A satellite receiver in our rover plugs in along one edge only, and on landing its free end would whip. Put something under it.

Datum: middle of the receiver's board, 25.4 mm (x) by 34.3 mm (y).
- Its row of nine pins is at y = +15.2 mm. The far end is unsupported.
- The gap between its underside and the carrier board below is 11 mm.
- The carrier board's edge is at x = +13 mm. Other parts stand on it from x = -8 mm outward.
- The receiver weighs about 8 g and sees 150 g on landing, in any direction.
- It must come off by hand, without tools, if the receiver fails.

There are live contacts on both boards. Five a year.

A rigid pillar would need a screw and a hole, and would pass the shock on. A block of closed-cell foam fills the gap, insulates, and can be stuck to both boards with double-sided tape and peeled off again, so it also holds the receiver when the shock pulls upward.

The block is 16 mm long, 10 mm thick and 11 mm high, to match the gap. I cut it from 10 mm sheet and stand it on edge. That way the laser sets the height that matters, and the sheet's thickness falls where it does not.

Its middle sits at x = 3, y = -7, which is 22 mm from the pins, in the free half of the board. It spans x = -5 to 11, clear of the neighbours and of the carrier's edge. Even if it took the whole 12 N of the landing, its 160 mm² would see only 0.075 MPa.

The part in CadQuery (millimetres):

```python
"""GPS pad, drawn flat as it is cut from the sheet; in the rover it stands on its edge.

Here y is its height in the gap and z the sheet's thickness. The origin is the middle of the pad's lower face as drawn, not the middle of the receiver's board.
"""

import cadquery as cq

SOCKET_H = 8.5
HEADER_H = 2.5
STACK_H = SOCKET_H + HEADER_H
GPS_PAD_L = 16
GPS_PAD_T = 10

length = GPS_PAD_L
width = STACK_H
height = GPS_PAD_T

result = cq.Workplane("XY").box(length, width, height, centered=(True, True, False))
```
